- Purpose: hang beside a crane's column and carry a foot plate with two support rollers.
- Datum: column axis and the foot plate's top face. The arm points away from the column.
- Foot plate: welded to this part's lower end. Its four drain holes, 150 and 250 mm from the axis and 25 mm to each side, must open into a hollow.
- Side plates: 88 mm apart. They grip three round bosses of 29.8 mm that cross this part, 222 mm from the axis, at heights of 49, 138 and 555 mm.
- Room: the column's cap reaches 118 mm from the axis. The arm's underside is at 585 mm.
- Load: in the overload test the rollers push outward with 12 kN, 75 mm below the datum. With the arm folded there are also about 2 kN sideways.
- Indoors, 150 a year.

The foot pushes outward and sideways, and its drains need a hollow above them. That suits a closed section: S355 tube of 140 x 80 mm with 6 mm walls, sawn to 583 mm.

The 80 mm width leaves 4 mm to each side plate, so only the bosses touch the plates and the raw tube's tolerance doesn't matter. The 140 mm side points along the arm. With its middle 200 mm from the column axis, the tube clears the cap by 12 mm and takes in all four drains. Its top stays 2 mm below the arm.

Six holes of 30 mm, three through each side wall, take the bosses for welding. They lie 22 mm outward of the tube's middle. At the lowest pair the moment is 12 kN x 124 mm = 1.5 kN m, which gives under 20 MPa.

The part in OpenSCAD (millimetres):

```openscad
/* Post. Lies along x, which points up in the crane; x = 0 is 540 mm above the foot plate's top face.
z = 0 is the tube's middle, 200 mm from the column axis, and z points toward the column. */

$fn = 96;
eps = 0.01;

TUBE_W = 80;
TUBE_WALL = 6;
TUBE_R = 12;
TUBE_GAP = 2;
MAIN_H = 140;
MAIN_Z = 115;
BOSS_HOLE = 30;
POST_X = 200;
POST_BOLT_X = 222;
FOOT_Z = -560;
FOOT_T = 20;
POST_Z = FOOT_Z + FOOT_T;
POST_TOP = MAIN_Z - MAIN_H / 2 - TUBE_GAP;
POST_BOLTS = [for (z = [15, -402, -491]) [POST_BOLT_X, z]];

module rounded_rectangle(w, h, r) {
    offset(r = r)
        square([w - 2 * r, h - 2 * r], center = true);
}

// Rectangular hollow section along x.
module box_tube(height, start, end) {
    translate([start, 0, 0])
        rotate([90, 0, 90])
            linear_extrude(height = end - start)
                difference() {
                    rounded_rectangle(TUBE_W, height, TUBE_R);
                    rounded_rectangle(TUBE_W - 2 * TUBE_WALL, height - 2 * TUBE_WALL, TUBE_R - TUBE_WALL);
                }
}

difference() {
    box_tube(MAIN_H, POST_Z, POST_TOP);
    for (p = POST_BOLTS)
        translate([p[1], 0, POST_X - p[0]])
            rotate([90, 0, 0])
                cylinder(d = BOSS_HOLE, h = TUBE_W + 2 * eps, center = true);
}
```
